The rear right post of the robot's cage stands on a rail, braced by a printed gusset in front of it. I want a metal part that ties post and gusset together, in case the gusset's set screws slip.

The datum is the post's outer rear edge at the height of the rail's top. The post is 25.4 mm square and 109 mm high, with 2 mm edge radii and M5 T-slots along the middle of its outer and rear faces. The rear slot is free only from 22 to 87 mm up; the outer one is free all the way. The gusset has an M5 through-hole 32.4 mm forward of the datum and 25.6 mm up. A spacer brings its seat level with the post's outer face.

Design for a 58 N push, forward or back, at the post's top: 6.3 N m. Two a year are enough.

Post and spacer give one flat seat on the outside, and the rear face gives a second at right angles. One sheet folded once covers both: 2 mm 5052-H32, laser-cut, with an inside radius of 2 mm that follows the post's edge.

The outer leaf has two 5.5 mm holes, one over the gusset's hole and one over the post's slot, 42.6 mm above the rail. They are 26 mm apart. If the gusset's screws gave up altogether, 6.3 N m would put about 240 N on each screw, or 24 MPa of bearing pressure in 2 mm sheet.

The rear leaf takes a third screw, 52.6 mm up, in the free part of that slot. It stops the bracket from turning about the post's outer screw. This leaf is 24 mm wide, just inside the post's 25.4, and ends 76.6 mm up. The outer leaf slopes down towards the gusset, and its free corners have 3 mm radii.

The part in build123d (millimetres):

```python
"""Right bracket."""

from build123d import *

X, Y, Z = Vector(1, 0, 0), Vector(0, 1, 0), Vector(0, 0, 1)  # to the robot's left, rearward, up
CLEAR = {3: 3.4, 4: 4.5, 5: 5.5, 6: 6.6}  # clearance holes
BEAM = 25.4
HALF = BEAM / 2
PLATE_T, PLATE_R = 2, 3
BRACKET_R = 2
BRACKET_CHEEK = [(-4, 0), (-28, 0), (-47, 17), (-17, 55), (-4, 55)]  # forward of the post's rear face, and up
BRACKET_FLANGE = [(-4, 0), (-24, 0), (-24, 71), (-17, 71), (-4, 55)]  # inboard of the post's outer face, and up
BRACKET_POST_Z, BRACKET_FLANGE_Z, BRACKET_STAY = 37, 47, (7, 20)
BRACKET_HOLES = [(-HALF, BRACKET_POST_Z), (-BEAM - BRACKET_STAY[0], BRACKET_STAY[1])]


def bracket_leaf(points):
    """One leaf of the post bracket, from the start of the bend outward."""
    with BuildSketch() as leaf:
        Polygon((-BRACKET_R, points[-1][1]), *points[::-1], (-BRACKET_R, 0), align=None)
        fillet([v for v in leaf.vertices() if v.X < points[0][0] - 1], PLATE_R)
    return leaf.sketch


def make_left_bracket():
    """Wraps the outer rear corner of a rear post, which lies on the z axis; z = 0 is 5.6 above the rail's top."""
    cheek, flange = bracket_leaf(BRACKET_CHEEK), bracket_leaf(BRACKET_FLANGE)
    with BuildPart() as part:
        with BuildSketch(Plane.YZ):
            add(cheek)
            with Locations(*BRACKET_HOLES):
                Circle(CLEAR[5] / 2, mode=Mode.SUBTRACT)
        extrude(amount=PLATE_T, dir=X)
        with BuildSketch(Plane.XZ):
            add(flange)
            with Locations((-HALF, BRACKET_FLANGE_Z)):
                Circle(CLEAR[5] / 2, mode=Mode.SUBTRACT)
        extrude(amount=PLATE_T, dir=Y)
        with BuildSketch(Plane.XZ.offset(BRACKET_R)):
            Rectangle(PLATE_T, BRACKET_CHEEK[-1][1], align=Align.MIN)
        revolve(axis=Axis((-BRACKET_R, -BRACKET_R, 0), Z), revolution_arc=90)
    return part.part


left = make_left_bracket()
with BuildPart() as part:
    mirror(left, Plane.YZ)

result = part.part
```
